Backbone of a hanging crate gripper, ten a year. Points are x/y in mm from the jaws' centre, y rearward.

- Jaws spread with 900 N, 255 below. A 30x20x2 tube under y=0 helps, x −278 to 245.
- Left jaw: two M10, y ±58, adjustable x −291 to −239.
- Left end stops the jaw at x −306; room right to 252.
- Two cylinders, 65 square, at −40/−52.5 and −40/92.5: spigot 40, four M8 on 46.5 square.
- Post, 40 square, at −40/20; drain at −40/27.
- Upright lug, 10 thick, 40 wide tenon, at 233/0.
- Guide blocks: M6 at x 173 and 230, y ±45.5 and ±74.5; 6 mm dowels at 188/−74.5 and 215/−45.5; 18 mm grease access at 201.5/±60.
- Guard's inner face y=86, x over 189; M4 at x 197, 242.
- M5: −152/−25, −122/−25.
- M4: −136/59, −136/85, −238/118, −160/39, −48.5/52, −31.5/52.
- Two 4 mm tubes pass at −70/25.

Nearly everything bolts or welds to two flat faces, so this is a single 8 mm plate of S355, cut by laser. It is drilled, reamed and tapped after welding, because welding pulls it out of line.

The spreading force bends it with 900 x 259 = 233 N m. Together with the tube below, the section through the cylinders' spigot holes sees about 115 MPa.

The width of 210 mm follows the cylinders' outer edges, y −85 to 125. Right of x = 62 nothing needs the rear strip, so the plate steps in to y = 86. That saves about 0.45 kg and gives the guard its seat, with two M4 threads in the plate's edge. The inner corner of the step has a 30 mm radius, to keep stress low. The right end stops at x = 250, 2 mm short of its limit.

The jaw's bolts run in 11 mm slots, and the lug's tenon gets a slot with 0.3 mm of play. The dowel holes are 0.02 mm under size for a press fit.

The part in FreeCAD (millimetres):

```python
"""Top plate."""

import FreeCAD as App
import Part
from FreeCAD import Vector

UP = Vector(0, 0, 1)
REAR = Vector(0, 1, 0)
SIDES = (-1, 1)
CLEAR = {4: 4.5, 5: 5.5, 6: 6.6, 8: 9, 10: 11}  # clearance holes, ISO 273
CUT_PLAY = 0.3  # of a spigot or tenon in a laser-cut hole
TOP_T = 8
PLATE_T = 10
PLATE_LEFT, PLATE_FRONT, PLATE_REAR = -306, -85, 125
PLATE_RIGHT, PLATE_STEP = 250, 62  # right of the step the plate is narrower
SLOT_FROM = -291
SLOT_TO = -188
SLOT_Y = 58
SCREW_SQUARE = 46.5
SPIGOT = 40
PRESS_X, PRESS_APART = -40, 145
POST_Y = (PLATE_FRONT + PLATE_REAR) / 2
PRESS_YS = [POST_Y + s * PRESS_APART / 2 for s in SIDES]
POST_DRAIN = (PRESS_X, POST_Y + 7)
CLAMP_FACE = 228
TENON_W = 40
GUIDE_Y = 60
BLOCK_FROM = 162
BLOCK_L = 117  # the guide blocks reach out past the plate's right end
BLOCK_X = BLOCK_FROM + BLOCK_L / 2
BLOCK_ROW = 14.5
BLOCK_SCREWS = [(x - BLOCK_L / 2, s * BLOCK_ROW) for x in (11, 68) for s in SIDES]
BLOCK_DOWELS = [(x - BLOCK_L / 2, s * BLOCK_ROW) for x, s in zip((26, 53), SIDES)]
DOWEL_D = 6
DOWEL_TIGHT = 0.02
NIPPLE_AT, NIPPLE_ROOM = 39.5 - BLOCK_L / 2, 18  # grease nipples, DIN 71412 A M6, reached from under the plate
LIMIT_SCREW = 8.5
UP_VALVE_Y = 52
GUARD_T = 1.5
RIGHT_GUARD_W = 175
GUARD_BACK_XS, GUARD_BACK_THREAD = (197, 242), 11  # two screws in the plate's rear edge
REG_X = -137
REG_SCREW_X = 15
REG_SCREW_Y = -25
SPLIT_X = -136
SPLIT_Y = 72
SPLIT_SCREW = 13
PILOT_HOLE, PILOT_HOLE_D, PILOT_TIE = (-70, 25), 10, (-160, 27)  # the pilot tubes' way under the plate
TIE_X = -238
TIE_Y = 106
TIE_EYE = 12


def square(pitch, x=0, y=0):
    return [(x + a * pitch / 2, y + b * pitch / 2) for a in SIDES for b in SIDES]


PRESS_SCREWS = [p for y in PRESS_YS for p in square(SCREW_SQUARE, PRESS_X, y)]
GUIDE_SCREWS = [(BLOCK_X + x, s * GUIDE_Y + y) for s in SIDES for x, y in BLOCK_SCREWS]
GUIDE_DOWELS = [(BLOCK_X + x, y - GUIDE_Y) for x, y in BLOCK_DOWELS]  # front block only; the rear one is tightened once the rods run free
REG_SCREWS = [(REG_X + s * REG_SCREW_X, REG_SCREW_Y) for s in SIDES]
SPLIT_SCREWS = [(SPLIT_X, SPLIT_Y + s * SPLIT_SCREW) for s in SIDES]
TIE_SCREWS = [(x, y + TIE_EYE) for x, y in ((TIE_X, TIE_Y), PILOT_TIE)]
NIPPLES = [(BLOCK_X + NIPPLE_AT, s * GUIDE_Y) for s in SIDES]
UP_VALVE_SCREWS = [(PRESS_X + s * LIMIT_SCREW, UP_VALVE_Y) for s in SIDES]
LUG_X = CLAMP_FACE + PLATE_T / 2
GUARD_BACK_HOLES = [Vector(x, RIGHT_GUARD_W / 2 - GUARD_T, TOP_T / 2) for x in GUARD_BACK_XS]


def holes(points, d):
    """Cutters for round holes through the plate."""
    return [Part.makeCylinder(d / 2, TOP_T + 2, Vector(x, y, -1)) for x, y in points]


def bores(places, d, deep):
    """Cutters for blind holes from the plate's rear edge."""
    return [Part.makeCylinder(d / 2, deep, p, REAR * -1) for p in places]


def slot(x0, x1, y, d):
    """Cutter for a slot along x, between the centres of its round ends."""
    r = d / 2
    edges = [
        Part.LineSegment(Vector(x0, y - r, -1), Vector(x1, y - r, -1)),
        Part.Arc(Vector(x1, y - r, -1), Vector(x1 + r, y, -1), Vector(x1, y + r, -1)),
        Part.LineSegment(Vector(x1, y + r, -1), Vector(x0, y + r, -1)),
        Part.Arc(Vector(x0, y + r, -1), Vector(x0 - r, y, -1), Vector(x0, y - r, -1)),
    ]
    return Part.Face(Part.Wire([e.toShape() for e in edges])).extrude(UP * (TOP_T + 2))


back = RIGHT_GUARD_W / 2 - GUARD_T
corners = [
    (PLATE_LEFT, PLATE_FRONT),
    (PLATE_RIGHT, PLATE_FRONT),
    (PLATE_RIGHT, back),
    (PLATE_STEP, back),
    (PLATE_STEP, PLATE_REAR),
    (PLATE_LEFT, PLATE_REAR),
]
outline = Part.makePolygon([Vector(x, y, 0) for x, y in corners + corners[:1]])
plate = Part.Face(outline).extrude(UP * TOP_T)

inner = Vector(PLATE_STEP, back, TOP_T / 2)
upright = [e for e in plate.Edges if e.BoundBox.ZLength > TOP_T / 2]
plate = plate.makeFillet(3, [e for e in upright if e.CenterOfMass.distanceToPoint(inner) > 0.01])
plate = plate.makeFillet(30, [e for e in plate.Edges if e.CenterOfMass.distanceToPoint(inner) < 0.01])

cutters = [slot(SLOT_FROM, SLOT_TO, s * SLOT_Y, CLEAR[10]) for s in SIDES]
lug_l, lug_w = PLATE_T + CUT_PLAY, TENON_W + CUT_PLAY
cutters.append(Part.makeBox(lug_l, lug_w, TOP_T + 2, Vector(LUG_X - lug_l / 2, -lug_w / 2, -1)))
cutters += holes([(PRESS_X, y) for y in PRESS_YS], SPIGOT + CUT_PLAY)  # ISO 15552 spigots
cutters += holes(PRESS_SCREWS, CLEAR[8])
cutters += holes(GUIDE_SCREWS, CLEAR[6])
cutters += holes(GUIDE_DOWELS, DOWEL_D - DOWEL_TIGHT)
cutters += holes(REG_SCREWS, 5)
cutters += holes(SPLIT_SCREWS + TIE_SCREWS + UP_VALVE_SCREWS, 4)
cutters += holes(NIPPLES, NIPPLE_ROOM)
cutters += holes([PILOT_HOLE, POST_DRAIN], PILOT_HOLE_D)
cutters += bores(GUARD_BACK_HOLES, 4, GUARD_BACK_THREAD)

result = plate.cut(cutters)
Part.show(result)
```
